Two inductive switches mark the ends of a stage's travel, and they need a target on the carriage. Datum: the carriage's side face and the height of the screw's axis, in mm.

Each switch has a face 18 square with an 11 mm active spot, centred 6 below the axis. It can sense steel up to 4 mm away, surely to 3.2, and aluminium to 1.6. The gap to the target is set to 2 mm, and the switch then trips when half its face is covered. It must not see the aluminium carriage, nor the steel nut flange that stands 1 mm out from the carriage's side.

The carriage has two M3 threads, 4 below and 6 above the axis. The switch's shelf lies 15 below the axis, and the load face 15.5 above. There is no load but the part's own weight. Dry rooms, 1,500 a year.

The thickness does the real work, because it holds the switch away from everything else. With a 2 mm gap, the nut's flange is the flag's thickness plus 1 mm from the switch. That must exceed 4, so the flag must be thicker than 3. Sheet of 3.42 puts the nut at 4.42 and the carriage at 5.42.

Mild steel gives the switch its full range. The blank is laser-cut, then drilled and countersunk in a jig, tumbled and zinc plated.

It is 18 wide, like the switch's face, and 26 high, 13 either side of the axis. That covers the whole active spot and clears the shelf by 2.

The countersinks are 6.9 across, so that the M3 heads lie just under the face and don't eat into the gap.

CAD program (build123d, mm):

```python
"""Flag. The face against the carriage lies on z = 0, the screw's height on y = 0."""

from build123d import *

CLEARANCE = {2.5: 2.9, 3: 3.4, 4: 4.5, 5: 5.5}
SIDE_Z = (-4, 6)
SIDE_M = 3
FLAG_W, FLAG_H, FLAG_T, FLAG_R = 18, 26, 3.42, 2
FLAG_SINK_D = 6.9

with BuildPart() as flag:
    with BuildSketch():
        RectangleRounded(FLAG_W, FLAG_H, FLAG_R)
    extrude(amount=FLAG_T)
    with Locations(*[(0, z, FLAG_T) for z in SIDE_Z]):
        CounterSinkHole(CLEARANCE[SIDE_M] / 2, FLAG_SINK_D / 2, None, 90)

result = flag.part
```
